Under a round floor robot, this piece carries the front bumper and lets it give 5 mm rearward and turn by 0.9°. Sizes are in mm from the bumper's centre on the floor, y forward. It slides on four 6.5 posts at (±152, 30) and (±66, 124), between the chassis at z 15 and washers of 12 diameter at z 12.1. The bumper's skirt has an inner radius of 175.3. Its four screw bosses end at z 60, on a radius of 167.8 at ±18° and ±60° from ahead. Two sprung levers press forward at (±88, 136), z 26 to 33, with up to 1.5 N each. Two floor sensors on boards at z 20 look down at radius 165, ±8°, each with a screw 9.7 to one side. A third board, 1.6 × 11, stands upright at (161.2, 53.5). Yearly need: 50,000.

Everything meets on one thin sliding ring, so I mould it in ABS as a plate 2.3 mm thick. It has 0.3 mm of play above and below.

The post slots are 11.5 mm long, which is the post plus 5 mm of travel, so they are the stops as well. The side slots are 7 mm wide and guide the ring. The front ones are 9.7 mm wide and leave 1.6 mm on each side: 94 mm ahead of the side posts, 0.9° needs 1.5 mm.

A rib 7.5 mm high along the front stiffens the plate. Four hollow towers rise to z 60, with the screws driven from below inside them. Two upright angles take the levers' push and are tied to the rib. Hoods round the floor sensors keep side light out, and a slotted pair of posts keeps the upright board in place. Their slot is 0.1 to 0.3 mm wider than the board, so the board is glued in.

The model, in build123d:

```python
"""Bumper carrier. Slides under the chassis on four posts, takes the levers' push and carries the front cliff sensors and the wall sensor."""

import math
from build123d import *

SHELL = 2.8
WALL = 2.4
DRAFT = 0.6
CORNER, ROOT = 1.2, 0.7  # inside radii: between walls, and at ribs or where room is short
GAP = 0.3  # play between mouldings that move
BOSS = 6.5
CLEAR = 3.2
SMALL_BOSS = 5
SMALL_PILOT = 1.75
BOARD = 1.6
FLOOR = 15
BUMPER_Y, BUMPER_TRAVEL = 4, 5  # guide posts and lever pivot are given below from the robot's centre, 4 behind the bumper's
BUMPER_OUT = 177.3
BUMPER_END = 17
CARRIER_Z, CARRIER_T, CARRIER_RIB = 12.4, 2.3, (172, 174.2)
BUMPER_BOSS_R, BUMPER_BOSS_ANGLES, BUMPER_BOSS_Z = 167.8, (-60, -18, 18, 60), 60
BUMPER_GUIDES = [(152, 34), (-152, 34), (66, 128), (-66, 128)]  # posts under the chassis
WALL_SENSOR_X, WALL_SENSOR_Y, WALL_SENSOR_Z = 162, 53.5, CARRIER_Z + CARRIER_T + 9  # it looks square to the right, 9 above the plate
LEVER_PIVOT, LEVER_NOSE, LEVER_Z, LEVER_T = (52, 118), (36, 19), 29.5, 7
FRONT_CLIFF = (165, 8)
CLIFF_Z, CLIFF_SCREW = 20, 9.7


def lean(height, angle=DRAFT):
    return height * math.tan(math.radians(angle))


def bearing(r, angle):
    """A point at an angle from straight ahead, toward the right."""
    return r * math.sin(math.radians(angle)), r * math.cos(math.radians(angle))


def step(point, length, angle):
    return point[0] + length * math.cos(math.radians(angle)), point[1] + length * math.sin(math.radians(angle))


def heading(a, b):
    return math.degrees(math.atan2(b[1] - a[1], b[0] - a[0]))


def upward(edges):
    face = Face(Wire(edges))
    return face if face.normal_at().Z > 0 else -face


def outline(*corners):
    """A polygon; a third number rounds that corner."""
    points, ends = [Vector(c[0], c[1]) for c in corners], []
    for k, corner in enumerate(corners):
        p, r = points[k], corner[2] if len(corner) > 2 else 0
        u, v = (points[k - 1] - p).normalized(), (points[(k + 1) % len(points)] - p).normalized()
        half = math.radians(u.get_angle(v)) / 2
        ends.append((p + u * (r / math.tan(half)), p + (u + v).normalized() * (r / math.sin(half) - r), p + v * (r / math.tan(half))) if r > 0 else (p, None, p))
    edges = []
    for (first, mid, last), following in zip(ends, ends[1:] + ends[:1]):
        if mid is not None:
            edges.append(Edge.make_three_point_arc(first, mid, last))
        if (following[0] - last).length > 1e-6:
            edges.append(Edge.make_line(last, following[0]))
    return upward(edges)


def rect(x0, x1, y0, y1, r=0):
    return outline((x0, y0, r), (x1, y0, r), (x1, y1, r), (x0, y1, r))


def patch(width, height, at=(0, 0), r=0):
    return rect(at[0] - width / 2, at[0] + width / 2, at[1] - height / 2, at[1] + height / 2, r)


def disc(d, at=(0, 0)):
    return Pos(*at) * upward([Edge.make_circle(d / 2)])


def belt(*circles):
    """The outline stretched round circles (x, y, r), which are listed anticlockwise."""
    pairs = list(zip(circles, circles[1:] + circles[:1]))
    normals = [heading(a, b) - math.degrees(math.acos((a[2] - b[2]) / math.dist(a[:2], b[:2]))) for a, b in pairs]
    edges = []
    for k, (a, b) in enumerate(pairs):
        first, sweep = normals[k - 1], (normals[k] - normals[k - 1]) % 360
        edges.append(Edge.make_three_point_arc(*(step(a, a[2], first + sweep * t) for t in (0, 0.5, 1))))
        edges.append(Edge.make_line(step(a, a[2], normals[k]), step(b, b[2], normals[k])))
    return upward(edges)


def strip(a, b, width):
    return belt((*a, width / 2), (*b, width / 2))


def one(shapes):
    """The single face that a union or cut of faces leaves."""
    face = shapes.faces()[0]
    return face if face.normal_at().Z > 0 else -face


def prism(face, z0, z1, draft=DRAFT):
    """A sketch drawn from z0 to z1, narrowing toward z1."""
    solid = Solid.extrude(Pos(0, 0, z0) * face, (0, 0, z1 - z0))
    if not draft:
        return solid
    sides = [f for f in solid.faces() if f.bounding_box().size.Z > abs(z1 - z0) / 2]
    return solid.draft(sides, Plane((0, 0, z0), z_dir=(0, 0, math.copysign(1, z1 - z0))), draft)


def turned(*profile, at=(0, 0)):
    """A half section (r, z) turned about an upright axis."""
    return Pos(*at) * Solid.revolve(Location(Plane.XZ) * outline(*profile), 360, Axis.Z)


def cone(d, z0, z1, at=(0, 0), draft=DRAFT):
    return turned((0, z0), (d / 2, z0), (d / 2 - lean(abs(z1 - z0), draft), z1), (0, z1), at=at)


def bore(d, z0, z1, at=(0, 0), lead=0.4):
    """A straight hole with a lead-in at z0."""
    return turned((0, z0), (d / 2 + lead, z0), (d / 2, z0 + math.copysign(lead, z1 - z0)), (d / 2, z1), (0, z1), at=at) if lead else cone(d, z0, z1, at, 0)


def pad(faces, z0, z1, draft=DRAFT, mode=Mode.ADD):
    add([prism(face, z0, z1, draft) for face in (faces if isinstance(faces, list) else [faces])], mode=mode)


def pocket(faces, z0, z1, draft=DRAFT):
    pad(faces, z0, z1, draft, Mode.SUBTRACT)


def bosses(points, d, z0, z1, draft=DRAFT):
    add([cone(d, z0, z1, at, draft) for at in points])


def cored(points, d, z0, z1, draft=DRAFT):
    add([cone(d, z0, z1, at, draft) for at in points], mode=Mode.SUBTRACT)


def holes(points, d, z0, z1, lead=0.4):
    add([bore(d, z0, z1, at, lead) for at in points], mode=Mode.SUBTRACT)


def pilots(points, d, z0, z1):
    """Drafted holes for tapping screws, of that size at half their depth."""
    taper, lead = lean(abs(z1 - z0)) / 2, math.copysign(0.4, z1 - z0)
    add([turned((0, z0), (d / 2 + taper + 0.3, z0), (d / 2 + taper, z0 + lead), (d / 2 - taper, z1), (0, z1), at=at) for at in points], mode=Mode.SUBTRACT)


def inside_corners(part, where=lambda edge: True):
    """The edges at which two faces meet in a sharp inside corner."""
    first, corners = {}, ShapeList()
    for face in part.faces():
        for edge in face.edges():
            if edge in first and where(edge):
                normal, other = (side.normal_at(edge @ 0.5) for side in (face, first[edge]))
                if normal.cross(other).dot(edge % 0.5) < -0.6:
                    corners.append(edge)
            first[edge] = face
    return corners


def round_inside(builder, radius=CORNER, where=lambda edge: True):
    """Rounds the inside corners that the last feature has made."""
    last = set(builder.edges(Select.LAST))
    fillet(inside_corners(builder.part, lambda edge: edge in last and where(edge)), radius)


FRONT_CLIFFS = [Pos(*bearing(FRONT_CLIFF[0], s * FRONT_CLIFF[1])) * Rot(0, 0, 90 - s * (90 + FRONT_CLIFF[1])) for s in (-1, 1)]
BUMPER_BOSSES = [bearing(BUMPER_BOSS_R, a) for a in BUMPER_BOSS_ANGLES]


def cliff_screws(places):
    return [tuple((place * Pos(CLIFF_SCREW, 0)).position)[:2] for place in places]


def cliff_hoods(places, floor, mouth):
    """Cliff sensors look down through these."""
    pad([place * patch(13.4, 9.8, (0.4, 0)) for place in places], floor, CLIFF_Z)
    bosses(cliff_screws(places), SMALL_BOSS + 0.6, floor, CLIFF_Z)
    pocket([place * patch(10.9, 6.5) for place in places], mouth, CLIFF_Z)
    pilots(cliff_screws(places), SMALL_PILOT, CLIFF_Z, FLOOR - 1)


top, guides = CARRIER_Z + CARRIER_T, [(x, y - BUMPER_Y) for x, y in BUMPER_GUIDES]
push_x, push_y = LEVER_PIVOT[0] + LEVER_NOSE[0], LEVER_PIVOT[1] + LEVER_NOSE[1] + 3 - BUMPER_Y
with BuildPart() as carrier:
    with BuildSketch(Plane.XY.offset(CARRIER_Z)):
        Circle(BUMPER_OUT - SHELL + 0.6)
        Circle(152, mode=Mode.SUBTRACT)
        add([strip((x, y), (x, y + 12), 18) for x, y in guides])
        add(rect(-200, 200, BUMPER_END + 3.5, 200), mode=Mode.INTERSECT)
        for (x, y), width in zip(guides, (BOSS + 0.5, BOSS + 0.5, BOSS + 3.2, BOSS + 3.2)):
            add(strip((x, y + (width - BOSS) / 2), (x, y + BUMPER_TRAVEL - (width - BOSS) / 2), width), mode=Mode.SUBTRACT)
    extrude(amount=CARRIER_T)
    pad(one((disc(2 * CARRIER_RIB[1]) - disc(2 * CARRIER_RIB[0])) & rect(-200, 200, WALL_SENSOR_Y + 11, 200)), top, top + 7.5)
    round_inside(carrier, CORNER, lambda edge: edge.length > 200 and edge.radius < CARRIER_RIB[0] + 1)
    bosses(BUMPER_BOSSES, 11.4, top, BUMPER_BOSS_Z)  # the bumper is screwed to these from below
    cored(BUMPER_BOSSES, 7.4, CARRIER_Z, BUMPER_BOSS_Z - WALL)
    holes(BUMPER_BOSSES, CLEAR, BUMPER_BOSS_Z - WALL, BUMPER_BOSS_Z, 0)
    pad([outline(*[(s * (push_x + x), push_y + y) for x, y in ((-6, -0.15), (4, -0.15), (4, 2.2), (-3.8, 2.2), (-3.8, 7), (-6, 7))]) for s in (1, -1)], top, LEVER_Z + LEVER_T / 2)
    round_inside(carrier, ROOT)
    pad([patch(2, 12, (s * (push_x - 4.9), push_y + 10.5)) for s in (1, -1)], top, top + 7)  # ties them to the rib
    cliff_hoods(FRONT_CLIFFS, top, CARRIER_Z)
    slot = (WALL_SENSOR_X - BOARD / 2, WALL_SENSOR_Y)
    pad([patch(BOARD + 3.6, 2.8, (slot[0], slot[1] + s * 6)) for s in (1, -1)], top, WALL_SENSOR_Z)
    pocket(patch(BOARD + GAP, 11 + GAP, slot), WALL_SENSOR_Z, top)  # the wall sensor's board stands in this

result = carrier.part
```
